Twelve slots in a motor's stator must each be closed toward the rotor after winding, and the two coils in a slot kept apart at up to 750 V. Between its liners, a slot is 2.15 mm wide at 22.8 mm from the motor's axis, 5.95 at 23.65 and 6.3 at 24.3; its lined floor is at 31.25 mm. The coils begin at 24.3 mm beside the teeth and leave a lane of 1.55 mm down the middle. The liners are 81.6 mm long. The piece is pushed in endwise, then set in resin, and lives at winding temperature. 36,000 a year.

One section does both jobs along the whole slot, so this is a T profile in glass-filled, flame-retardant PBT, sawn to length. A mould could part lengthwise through the middle of the stem, where the head's sloping faces release by themselves, but a constant section needs only a die and a saw.

The head follows the lined flanks with 0.03 mm of play. It widens from 2.1 mm at the mouth to 6.2 mm behind it, so it can't drop toward the rotor. Its underside follows the inner faces of the coils.

The stem is 1.45 mm thick in the lane of 1.55, enough to slide past the wire. It ends about 0.07 mm short of the liner on the floor, so that the coils are parted over their full depth. The length equals the liners', which keeps the barrier whole where the wire leaves the iron.

The part in CadQuery (millimetres):

```python
"""Slot wedge."""

import cadquery as cq
from math import atan2, cos, radians, sin, tan

SHEET, SHEETS = 0.5, 152
STACK = SHEET * SHEETS
YOKE_R = 31.5
TEETH, TOOTH_W, TOOTH_NECK = 12, 6, 23.5
TOOTH_TIP = [(20, 4.2), (22.1, 4.7)]
LINER = 0.25
COIL_IN = 24.3
COIL_OUT = 30.3
WEDGE_STEM = 1.45
WEDGE_PLAY = 0.03
LINER_L = STACK + 5.6  # the liners stand 2.8 past the iron at each end, which leaves about 3 of surface from the wire to the iron


def slot_flank(inset):
    """Corners of a tooth's flank, so far into the slot: on the tip's edge, at the neck and past the floor."""
    (tip_u, tip_v), half = TOOTH_TIP[1], TOOTH_W / 2
    slope = atan2(tip_v - half, TOOTH_NECK - tip_u)
    return [(tip_u + inset * sin(slope), tip_v + inset * cos(slope)), (TOOTH_NECK + inset * tan(slope / 2), half + inset), (YOKE_R + 1, half + inset)]


def about_slot(corners):
    """Corners on one flank and their mirror images on the other, with the middle of the slot along x."""
    a = radians(180 / TEETH)
    side = [(u * cos(a) + v * sin(a), v * cos(a) - u * sin(a)) for u, v in corners]
    return [*side, *((x, -y) for x, y in reversed(side))]


def wedge_corners():
    """The head shuts the slot behind the tips of the teeth, and the stem parts its two coils."""
    tip, neck, _ = slot_flank(LINER + WEDGE_PLAY)
    stem = lambda u: (u, u * tan(radians(180 / TEETH)) - WEDGE_STEM / 2 / cos(radians(180 / TEETH)))
    return about_slot([tip, neck, (COIL_IN - WEDGE_PLAY, neck[1]), stem(COIL_IN - WEDGE_PLAY), stem(COIL_OUT)])


wedge = cq.Workplane("XY").polyline(wedge_corners()).close().extrude(LINER_L / 2, both=True)

result = wedge
```
